- Job: the rim of a cleaning opening at the back of a cutter head's suction box. A lid with three hoses closes it.
- Datum: the centre of the frame's outer face.
- Box: the frame closes a space 79 mm high and 210 mm wide, behind a roof's edge, above a shoe and between two cheeks.
- Lid: 6.35 mm thick, on a gasket 2.5 mm thick when squeezed. Its three hose spigots have 44.45 mm collars, 58 mm apart along the middle.
- The lid must come off on site with a hand key, its hoses still attached, so that a rake can enter.
- Load: up to 1 bar of suction, pulling the lid inwards.
- Wet grit inside and out.
- Five a year.

The opening should be as large as the gasket allows. A rim 16 mm wide all round leaves a window of 47 × 178 mm with 6 mm corners. That clears the row of spigots, which takes 44.45 × 160.5 mm, and admits a rake.

Suction presses the lid on with at most 0.1 MPa × 79 × 210 mm = 1,660 N, so the screws only have to squeeze the gasket. Eight M6 threads lie in the middle of the rim's long sides, 29 and 97 mm each side of the centre.

The frame is laser cut from 9.53 mm S355. That gives each M6 thread about one and a half diameters, and keeps the face stiff while it is welded to roof, shoe and cheeks. The threads are masked when the head is painted.

CAD program (build123d, mm):

```python
"""Suction frame. The origin is the centre of its inner face, towards the box; the outer face, which takes the gasket, lies at z = PLATE. X points up to the roof."""

from build123d import *

PLATE = 9.53
LID_T = 6.35
WELD_PLAY = 0.3  # of a bar or tube in the hole that it is welded into
SPIGOT_COLLAR = (44.45, 12)
SOLE = -99
HOOD_Y = 105
OUTLET_ANGLE, OUTLET_OUT, OUTLET_DOWN, OUTLET_RIM, SPIGOT_PITCH = 165, 116, 48, 16, 58
CUT = Mode.SUBTRACT


def polar(r, angle):
    return Vector(r, 0).rotate(Axis.Z, angle)


def grid(along, across):
    return [(a * along / 2, b * across / 2) for a in (-1, 1) for b in (-1, 1)]


def holes(d, places):
    with Locations(*places):
        Circle(d / 2, mode=CUT)


def on_outlet(out, below):
    """A point of the head: out from the auger's axis along the spigots, and below that line."""
    return polar(out, OUTLET_ANGLE) + polar(below, OUTLET_ANGLE + 90)


def down_to_shoe(out):
    """How far below that line the shoe's upper face lies."""
    return (SOLE + LID_T - on_outlet(out, 0).Y) / on_outlet(0, 1).Y


OUTLET_W = round(down_to_shoe(OUTLET_OUT) - OUTLET_DOWN, 1)
SPIGOT_PLACES = [(0, k * SPIGOT_PITCH) for k in (-1, 0, 1)]
OUTLET_SCREWS = [at for across in (SPIGOT_PITCH, 2 * HOOD_Y - OUTLET_RIM) for at in grid(OUTLET_W - OUTLET_RIM, across)]
t = PLATE
hole = 6
window = True

with BuildPart() as plate:
    with BuildSketch():
        Rectangle(OUTLET_W, 2 * HOOD_Y)
        holes(hole, OUTLET_SCREWS)
        if window:
            RectangleRounded(OUTLET_W - 2 * OUTLET_RIM, 2 * (HOOD_Y - OUTLET_RIM), 6, mode=CUT)
        else:
            holes(SPIGOT_COLLAR[0] + WELD_PLAY, SPIGOT_PLACES)
    extrude(amount=t)

result = plate.part
```
